Each bushing is held down by four of these, so we need 80,000 a year. The part sits on an M10 stud and passes its pull to the edge of a porcelain collar.

Datum: the stud's axis and the collar's top face. The bushing's axis is 61.5 mm inward. The collar's rim is 7.5 mm inward of the stud, with a 1.5 mm edge radius, and the collar is 19 mm thick. The rim is glazed and must not be touched. A steel ring presses down from 10 mm above the collar; its rim stands 13 mm outward of the stud, and the pocket is 27 mm wide with a 3 mm inside radius at its top edge. The tank cover lies 23 mm below the collar's top.

The stud pulls 7.5 kN. Since the collar lies to one side, the part will try to tip, and it has to be stopped. Weather and zinc-plated neighbours surround it.

The load is offset, so the real problem is tipping. The part is a die casting in aluminium A380, which gives the odd shape without machining.

It is 22 mm high and 19.6 mm wide. The nose reaches 14.5 mm inward and bears on the collar from about 9 mm inward of the stud. A 5 mm radius strengthens the throat, which stays clear of the glazed rim. The top edge is chamfered to clear the ring's bend, and the heel stops 0.3 mm short of its rim.

The tail runs 12 mm down beside the collar to give the stud a long hold. The hole is 10.5 mm at the top and leans 2.5°. At rest there is about 0.18 mm between stud and hole at the inner top and 0.17 mm at the outer tail. After less than 1° of tilt both touch, and the stud carries the moment. The hole is cored with draft, and the part lies tilted in the die so that the core pulls straight.

The model, in FreeCAD:

```python
"""Pressure foot. The origin is on the stud's axis at the foot's top, 10 mm above the collar's top face; the nose points inward, along -X."""

import math

import FreeCAD as App
import Part
from FreeCAD import Vector

BOLT_R = 123 / 2
CORE_DRAFT = 2
COLLAR_Z = 81
COLLAR_H = 19
RING_Z = 112.5
RING_T = 2.5
LOBE_REACH = 77
DRAW_R = 3
FOOT_Z = RING_Z - RING_T
FOOT_H, FOOT_W, HEEL_X = 22, 19.6, LOBE_REACH - RING_T - BOLT_R - 0.3
NOSE_H, THROAT_X, THROAT_R = FOOT_Z - COLLAR_Z - COLLAR_H, -5, 5
FOOT_ROWS = [(0, -10.5, 10, 19.2), (DRAW_R, -14.5, HEEL_X, FOOT_W), (NOSE_H - 1, -14.4, 12.2, 19.2), (FOOT_H, -8.5, 8.5, 16)]
FOOT_HOLE, HOLE_X, HOLE_LEAN = 10.5, 0.1, 2.5


def foot_row(depth, nose, heel, width):
    """The rounded outline of the foot at a depth."""
    radius = width / 2 - 1
    left, right, side = nose + radius, heel - radius, width / 2 - radius
    centres = [(right, side), (left, side), (left, -side), (right, -side)]
    arcs = [
        Part.makeCircle(radius, Vector(x, y, -depth), Vector(0, 0, 1), 90 * i, 90 * (i + 1))
        for i, (x, y) in enumerate(centres)
    ]
    edges = []
    for arc, following in zip(arcs, arcs[1:] + arcs[:1]):
        edges += [arc, Part.makeLine(arc.Vertexes[-1].Point, following.Vertexes[0].Point)]
    return Part.Wire(edges)


def foot_hole():
    up = App.Rotation(Vector(0, 1, 0), HOLE_LEAN).multVec(Vector(0, 0, 1))
    length = FOOT_H + 1
    end_r = FOOT_HOLE / 2 + length * math.tan(math.radians(CORE_DRAFT))
    return Part.makeCone(FOOT_HOLE / 2, end_r, length, Vector(HOLE_X, 0, 0) + up * 0.5, up * -1)


foot = Part.makeLoft([foot_row(*row) for row in FOOT_ROWS], True, True)

# room for the collar
corners = [(-FOOT_W, -NOSE_H), (THROAT_X, -NOSE_H), (0, -FOOT_H), (-FOOT_W, -FOOT_H)]
points = [Vector(x, -FOOT_W, z) for x, z in corners]
room = Part.Face(Part.makePolygon(points + points[:1])).extrude(Vector(0, 2 * FOOT_W, 0))
throat = [e for e in room.Edges if e.CenterOfMass.distanceToPoint(Vector(THROAT_X, 0, -NOSE_H)) < 0.01]
room = room.makeFillet(THROAT_R, throat)

foot = foot.cut(room).cut(foot_hole())

result = foot
Part.show(result)
```
